Inside a small wheel turret, a horizontal axle is driven at right angles by an acetal pinion: 12 teeth, module 0.5, tip Ø7 mm. The axle must turn about 2.3 times slower than the pinion and take 60 mN m at stall; it normally turns at 158 rpm. Datum: the crossing of the two axes. The pinion's teeth lie 6 to 9 mm above the axle. The gear presses onto a knurled Ø2.5 mm seat and stops at 0 against a Ø3.5 mm shoulder. The turret's wall, 5.6 mm along the axle, takes the thrust. A bearing shelf reaches to 2.3 mm on the gear's side and comes down to 2.9 mm above the axle; the floor lies 8.6 mm below it. 100,000 a year, greased.

A crown gear suits this drive better than a bevel pair, because the pinion stays a plain spur gear and its height isn't critical. Twenty-eight teeth give 2.33 : 1.

The teeth lie between radii 6.8 and 8 mm. Further in they would lose thickness, and further out their tips become sharp. The disc of Ø16.1 mm clears the floor by 0.55 mm.

At stall the tooth force is 60 / 6.8 = 9 N. With one tooth loaded at its tip, 1.1 mm high and 1.15 mm thick at its thinnest root, that is just under 40 MPa. This is acceptable for PA6 in a short stall, and nylon pairs well with the acetal pinion.

The hub, Ø5 mm, passes under the shelf and ends 0.2 mm short of the turret's wall. It bears there when the teeth push apart, and so keeps the mesh closed. Injection moulding forms the teeth in one half of the tool.

The part in CadQuery (millimetres):

```python
"""Crown gear. The origin is the crossing of the two axes; z runs along the axle, and the turret's wall lies toward -z."""

import math
import cadquery as cq

DRAFT = 1
PRESS_FIT = 0.05
MODULE = 0.5
PINION_TEETH = 12
CROWN_TEETH = 28
BACKLASH = 0.12
GEAR_SEAT_D = 2.5
TURRET_HALF = (16, 7.2)
TURRET_WALL = 1.6
CROWN_FACE = (6.8, 8)
CROWN_DISC = 5
CROWN_BACK = TURRET_HALF[1] - TURRET_WALL - 0.2  # bears on the turret's wall, and so sets the mesh


def crown_tooth(r):
    """A face gear's tooth at radius r: the rack that meshes with the pinion there. Its y is measured from the pinion's axis."""
    pitch = MODULE * PINION_TEETH / 2
    rolling, tip, root = max(r, MODULE * CROWN_TEETH / 2) * PINION_TEETH / CROWN_TEETH, pitch - 0.9 * MODULE, pitch + 1.3 * MODULE
    angle = math.acos(pitch * math.cos(math.radians(20)) / rolling)
    pinion_tooth = 2 * rolling * (math.pi / (2 * PINION_TEETH) + math.tan(math.radians(20)) - math.radians(20) - math.tan(angle) + angle)
    half = lambda y: (2 * math.pi * r / CROWN_TEETH - pinion_tooth - BACKLASH / 2) / 2 + (y - rolling) * math.tan(angle)
    return [(r, half(tip), -tip), (r, -half(tip), -tip), (r, -half(root), -root), (r, half(root), -root)]


inner, outer = CROWN_FACE
root = MODULE * (PINION_TEETH / 2 + 1.25)
hub_r = 5 / 2
bore_r = (GEAR_SEAT_D - PRESS_FIT) / 2
lead = 0.2

tooth = cq.Solid.makeLoft(
    [cq.Wire.makePolygon([cq.Vector(*p) for p in crown_tooth(r)], close=True) for r in (inner, outer - 0.05)],
    True,
)
teeth = cq.Workplane("XY").polarArray(0, 0, 360, CROWN_TEETH).eachpoint(lambda loc: tooth.moved(loc))

gear = (
    cq.Workplane("XZ")
    .polyline([
        (bore_r, -CROWN_BACK),
        (hub_r, -CROWN_BACK),
        (hub_r, -CROWN_DISC),
        (outer + 0.05, -CROWN_DISC),
        (outer + 0.05, -root),
        (hub_r, -root),
        (hub_r - root * math.tan(math.radians(DRAFT)), 0),
        (bore_r + lead, 0),
        (bore_r, -lead),
    ])
    .close()
    .revolve(360, (0, 0, 0), (0, 1, 0))
    .union(teeth)
)

result = gear
```
